A shelf divides a bench-top chiller: tank and power board above, machinery below. Datum: centre of its underside; x forward, y right seen from the front, mm.

- Panels: inside 398×233, corner radius 21. M4 fixings: sides x ±168, 13.5 up; rear y ±70, 11 down; front panel's foot y ±30, 13.5 down, seated at x 187.5.
- Condenser below, M4: x 132/172, y ±70.
- Hooked tabs, 20×1: doors x −110/50, y ±105.5; grille (188,±69.6).
- Insulated tank, 5 kg, at (5,0). Cold tubes: Ø10 (40,0), (−30,−60); Ø13 (−25,0). Probe Ø4 (5,−35). Lagged hose Ø35 (−104,−46).
- Board standoffs, 4.2 holes: x 125/179, y ±53.
- Grommet holes: Ø14 (92,−88), (105,±58); Ø20 (92,88).
- Earth studs, M4: (−170,15), (−145,25), (140,±100).
- Tie mounts, 4.8 holes: x −135/−50/58, y ±92; (116,±84), (15,92), (88,48), (160,88), (66,−30).
- Spills must miss the mains inlet under the rear edge, y −54 to −26.
- 2,000 yearly.

The edges of this shelf have different work to do, so each is folded its own way. The blank is 1.5 mm galvanised steel, cut by laser with all its holes and flanged on the brake. Bare zinc also gives the earth studs a conducting seat.

- **Sides:** flanges stand up to 21 mm, because the side panels' fixings lie above the floor.
- **Rear:** the two outer parts fold down to take the rear panel. Between them a dam 120 mm wide stands 19.5 mm above the floor. It spans the mains inlet, so a spill cannot run over the edge on to it.
- **Front:** an apron 84 mm wide hangs down at x 187.5 mm for the front panel's foot.

Rear flange and apron have 5.4 mm holes for pressed-in M4 nuts, as the sheet is too thin for a thread.

The tabs get slots of 21 × 1.6 mm, 0.3 mm clear on each face. The cold tubes pass with 3 mm all round and touch no steel.

CAD program (CadQuery, mm):

```python
"""Shelf. Behind, a dam stands up over the mains inlet; in front, an apron hangs down for the front panel's screws"""

import cadquery as cq

LENGTH, WIDTH, CORNER = 400, 235, 22
SKIN, PLATE, SEAM = 1, 1.5, 0.4  # panels; trays; half the gap between two panels
HALF_L, HALF_W = LENGTH / 2, WIDTH / 2
END_W = 160
DOOR_X = -30
SHELF_Z = 332.5  # underside of the tray
FLANGE = 21
DAM_W = 120
APRON_W = 84
LIP_IN = 12
TAB_W = 20
DOOR_TABS = 160
END_TABS, TAB_SLOT = END_W - 2 * SEAM - TAB_W, (TAB_W + 1, 1.6)
APRON_SCREW_Y = 30
APRON_SCREW_Z = 319
END_SCREW_Y, MID_SCREW_Z = 70, 321.5
STUD_X, SHELF_STUD_Z = 168, 346
NOZZLE_X = -104
NOZZLE_Y = 46
PORT_R = 17.5
POWER_X = 152
POWER_HOLES = [(x, y) for x in (-53, 53) for y in (-27, 27)]
TANK_X = 5
SPIGOT_TUBE = (13, 1.5)
WELL_D = 8
COIL_TUBE = (10, 1.2)
COIL_R = 60
COIL_LEAD = 35
TIE_HOLE = 4.8
CONDENSER_X, CONDENSER_W = 158, 160
GROMMETS, GROMMET_HOLE = {"supply": (92, -88), "pump": (105, 58), "probe": (105, -58)}, 14
WIDE_GROMMET, WIDE_GROMMET_HOLE = (92, 88), 20  # the plugs of compressor and fan pass its bore
LANE_Y = 92
LANE_TIES = (-135, -50, 58)
RISER, TAIL, OUTLET, WELL = (COIL_LEAD, 0), (-COIL_LEAD, -COIL_R), (-30, 0), (0, -35)
FLOOR_HOLES = [(RISER, COIL_TUBE[0]), (TAIL, COIL_TUBE[0]), (OUTLET, SPIGOT_TUBE[0]), (WELL, WELL_D)]
SHELF_EARTHS = [(-170, 15), (-145, 25), (140, 100), (140, -100)]
SADDLES = [
    *[(x, s * LANE_Y) for s in (-1, 1) for x in LANE_TIES], (116, -84), (116, 84),
    (15, LANE_Y),  # keeps the loom high over the hot discharge line
    (88, 48), (160, 88), (66, -30)]
LAP = SKIN + PLATE
END_SCREWS = [(CONDENSER_X + x, s * (CONDENSER_W / 2 - 10)) for s in (-1, 1) for x in (-26, 14)]


def folded(plane, out, end, width):
    """A strip of floor from the middle to a flange with its outer face at out. The inside radius is one thickness."""
    s, v = (1 if out > 0 else -1), (1 if end > 0 else -1)
    outer, inner = (0, PLATE) if end > 0 else (PLATE, 0)
    bend = 2 * PLATE
    return (
        cq.Workplane(plane)
        .moveTo(0, outer)
        .lineTo(out - s * bend, outer)
        .tangentArcPoint((out, outer + v * bend), relative=False)
        .lineTo(out, end)
        .lineTo(out - s * PLATE, end)
        .lineTo(out - s * PLATE, outer + v * bend)
        .tangentArcPoint((out - s * bend, inner), relative=False)
        .lineTo(0, inner)
        .close()
        .extrude(width / 2, both=True)
    )


def holes(d, places, plane="XY", origin=(0, 0, 0), reach=6):
    return cq.Workplane(plane, origin=origin).pushPoints(places).circle(d / 2).extrude(reach, both=True)


def tray(side, rear, front):
    """A floor that fills the cabinet, with flanges that end at these heights"""
    x, y = HALF_L - SKIN, HALF_W - SKIN
    length, width = 2 * (HALF_L - CORNER - 2), 2 * (HALF_W - CORNER - 2)
    return (
        cq.Workplane("XY")
        .rect(2 * (x - 2 * PLATE), 2 * (y - 2 * PLATE))
        .extrude(PLATE)
        .edges("|Z")
        .fillet(CORNER - 4)
        .union(folded("YZ", -y, side, length))
        .union(folded("YZ", y, side, length))
        .union(folded("XZ", -x, rear, width))
        .union(folded("XZ", x, front, width))
    )


shelf = tray(FLANGE, -FLANGE, FLANGE)
for way, inset, width, end in ((-1, SKIN, DAM_W, FLANGE), (1, LIP_IN + SKIN / 2, APRON_W, -FLANGE)):
    notch = (
        cq.Workplane("XY", origin=(way * HALF_L, 0, 0))
        .box(2 * (inset + 2 * PLATE + 1), width + 2 * PLATE, 3 * FLANGE)
    )
    shelf = shelf.cut(notch).union(folded("XZ", way * (HALF_L - inset), end, width))

# screws, clinch nuts, studs and tie mounts
shelf = (
    shelf
    .cut(holes(4.5, END_SCREWS))
    .cut(holes(5.4, [(k * END_SCREW_Y, MID_SCREW_Z - SHELF_Z) for k in (-1, 1)],
               "YZ", (LAP - HALF_L, 0, 0)))
    .cut(holes(5.4, [(k * APRON_SCREW_Y, APRON_SCREW_Z - SHELF_Z) for k in (-1, 1)],
               "YZ", (HALF_L + SKIN / 2 - LIP_IN - LAP, 0, 0)))
    .cut(holes(4, SHELF_EARTHS))
    .cut(holes(4.8, [(k * STUD_X, SHELF_STUD_Z - SHELF_Z) for k in (-1, 1)], "XZ", reach=HALF_W))
    .cut(holes(TIE_HOLE, SADDLES))
)

# slots for the tabs of the doors and the grille
door_slots = (
    cq.Workplane("XY", origin=(DOOR_X, 0, 0))
    .rarray(DOOR_TABS, 2 * (HALF_W - LIP_IN), 2, 2)
    .rect(*TAB_SLOT)
    .extrude(3, both=True)
)
end_slots = (
    cq.Workplane("XY")
    .pushPoints([(HALF_L - LIP_IN, k * END_TABS / 2) for k in (-1, 1)])
    .rect(*TAB_SLOT[::-1])
    .extrude(3, both=True)
)
shelf = shelf.cut(door_slots).cut(end_slots)

shelf = shelf.cut(holes(2 * PORT_R, [(NOZZLE_X, -NOZZLE_Y)]))
for (x, y), d in FLOOR_HOLES:
    shelf = shelf.cut(holes(d + 6, [(TANK_X + x, y)]))
shelf = (
    shelf
    .cut(holes(GROMMET_HOLE, list(GROMMETS.values())))
    .cut(holes(WIDE_GROMMET_HOLE, [WIDE_GROMMET]))
    .cut(holes(4.2, [(POWER_X - y, x) for x, y in POWER_HOLES]))
)

result = shelf
```
